The cab of a construction-toy truck has two seats whose backs show through the windows. Each back presses onto a hinge plate with 2 x 2 studs (4.88 mm across, 1.7 high, 8 mm apart) that leans back 14 degrees. At that lean, the back's rear face would touch the cab's wall 49.5 mm up the slope from the hinge plate's lower edge. The door's wall stands 16.1 mm to one side of the hinge's middle. The back bears nothing but its own weight and a finger that tilts it. Two pieces cover the year.

Room decides the size. On an 8 mm grid, six studs make a back 47.8 mm high, which clears the rear wall; seven would make 55.8 and strike it. Four studs of width, 31.8 mm, stay just inside the door.

It is a 3.2 mm plate, open at the rear like any plate of the system. Tubes of 6.5 mm stand between the stud places and grip the hinge's four studs, so it needs no other fastening. The hinge sits under the two lowest rows, in the middle. The skin is 1.4 mm thick, ample for a finger.

The front is smooth in the middle, with twelve studs along both ends and one side.

Resin gives the smooth face that shows through the window. The plate is printed underside down, so the supports mark only the hidden side.

CAD program (build123d, mm):

```python
"""Seat back. A smooth plate with studs along both ends and one side; Y is up the back, and Z points to its front.

The origin is the middle of the rear face; the hinge plate's lower edge lies at y = -23.9.
"""

from build123d import *

U = 8  # pitch of holes and studs
GAP = 0.1  # each element stays this far inside its grid space
PLATE = 3.2
STUD, STUD_HIGH, STUD_SEAT, BRICK_TOP = 4.88, 1.7, 4.8, 1.4
TUBE, TUBE_BORE, BRICK_RIB = 6.5, 4.6, 1.2
STUD_BORE = 2.8
SEAT_BACK = (4, 6)
STANDING = (Align.CENTER, Align.CENTER, Align.MIN)


def row(count):
    """Grid places of count holes or studs about the middle."""
    return [(k - (count - 1) / 2) * U for k in range(count)]


def make_brick(long, wide=1, plates=3, studs=True):
    """Studs along X and Y, height in plates: a shell with tubes inside, or with ribs if it is one stud wide. Wall bricks, over one course high, have hollow studs."""
    high = plates * PLATE
    with BuildPart() as brick:
        Box(long * U - 2 * GAP, wide * U - 2 * GAP, high, align=STANDING)
        with BuildSketch():
            Rectangle((long - 1) * U + STUD_SEAT, (wide - 1) * U + STUD_SEAT)
            if wide > 1:
                with GridLocations(U, U, long - 1, wide - 1):
                    Circle(TUBE / 2, mode=Mode.SUBTRACT)
                    Circle(TUBE_BORE / 2)
        extrude(amount=high - BRICK_TOP, mode=Mode.SUBTRACT)
        if wide == 1 and long > 1:
            root, thick = BRICK_RIB if plates > 1 else U - STUD_SEAT, U - STUD_SEAT  # a rib is thin at the walls, and swells to meet the studs
            half = [(root / 2, -STUD_SEAT / 2 - GAP), (thick / 2, -BRICK_RIB / 2), (thick / 2, BRICK_RIB / 2), (root / 2, STUD_SEAT / 2 + GAP)]
            with BuildSketch():
                with GridLocations(U, U, long - 1, 1):
                    Polygon(*half, *[(-x, y) for x, y in half[::-1]], align=None)
            extrude(amount=high - BRICK_TOP)
        if studs:
            with Locations((0, 0, high + (STUD_HIGH - GAP) / 2)), GridLocations(U, U, long, wide):
                Cylinder(STUD / 2, STUD_HIGH + GAP)
                if plates > 3 and wide == 1:
                    Cylinder(STUD_BORE / 2, STUD_HIGH + 2 * BRICK_TOP, mode=Mode.SUBTRACT)
    return brick.part


wide, high = map(row, SEAT_BACK)
with BuildPart() as back:
    add(make_brick(*SEAT_BACK, 1, False))
    with Locations(*[(x, y, PLATE) for x in wide for y in high if x == wide[0] or y in (high[0], high[-1])]):
        Cylinder(STUD / 2, STUD_HIGH, align=STANDING)

result = back.part
```
